- Swings a wheelie bin's lid open and shut on a waste-collection robot, by a suction cup at its far end.
- Datum: the lid's hinge line with the lid shut; a runs along the lid and is negative toward the cup, h is height.
- Driven by a 20 mm tube, parallel to the hinge line, at a 8, h 44.
- The cup hangs from an 8 mm plate, 30 mm wide, whose near edge is at a −434 and underside at h 78.
- The lid's crown reaches h 16.
- The bin's hinge lugs reach 13 mm around the hinge line. They slide past lengthwise when the bin is docked, and need 10 mm of clearance.
- A 6 mm vacuum tube must cross from one side to the other near the hinge.
- The drive can push with 30 N m, for instance against a jammed lid. It swings 82°.
- Splashed with waste and disinfectant. 60 a year.

A jammed lid is the worst load: 30 N m at a cup 452 mm out is 66 N. A flat blade on edge takes that well. In 8 mm plate, about 33 mm deep near the root, the stress is 66 × 414 / (8 × 33² / 6) = 19 MPa. The 8 mm matches the cup's plate, which is welded to the blade's end.

The root's lower edge is at h 27, so the hinge lugs pass with 14 mm to spare. From there the blade rises to between h 68 and 102 at its tip, which brackets the cup's plate and keeps clear of the lid's crown.

Laser cutting gives the outline and all holes in one go, and 304 needs no paint where waste and disinfectant splash. The 20.3 mm hole slips over the drive tube for welding. A 10 mm hole takes a grommet for the vacuum tube, and there is a 7 mm hole below it.

The model, in CadQuery:

```python
"""Lever. Drawn as it lies on the shut lid, about the hinge line."""

import cadquery as cq

BAR_AT = (8, 44)
BAR_D = 20
LEVER_T = 8
BLADE_ROOT = (27, 68)  # above the hinge line: the bin's hinge passes 14 under it
CUP_AT = -452
CUP_SEAT = 78
TUBE_WAY = (-20, 56)
TUBE_HOLE = 10


def drill(body, place, d):
    return body.faces(">Z").workplane(origin=(0, 0, 0)).pushPoints([place]).hole(d)


tip, (low, high) = CUP_AT + 18, BLADE_ROOT

# corners (x, y, radius)
corners = [
    (32, low, 6),
    (32, high, 6),
    (-30, high, 6),
    (-38, high - 8, 8),
    (tip, CUP_SEAT + 24, 4),
    (tip, CUP_SEAT - 10, 4),
    (-38, low, 20),
]

part = cq.Workplane("XY").polyline([(x, y) for x, y, _ in corners]).close().extrude(LEVER_T)
for x, y, radius in corners:
    part = part.edges(cq.selectors.NearestToPointSelector((x, y, LEVER_T / 2))).fillet(radius)

part = drill(part, BAR_AT, BAR_D + 0.3)
part = drill(part, TUBE_WAY, TUBE_HOLE)
part = drill(part, (TUBE_WAY[0], low + 11), 7)

result = part
```
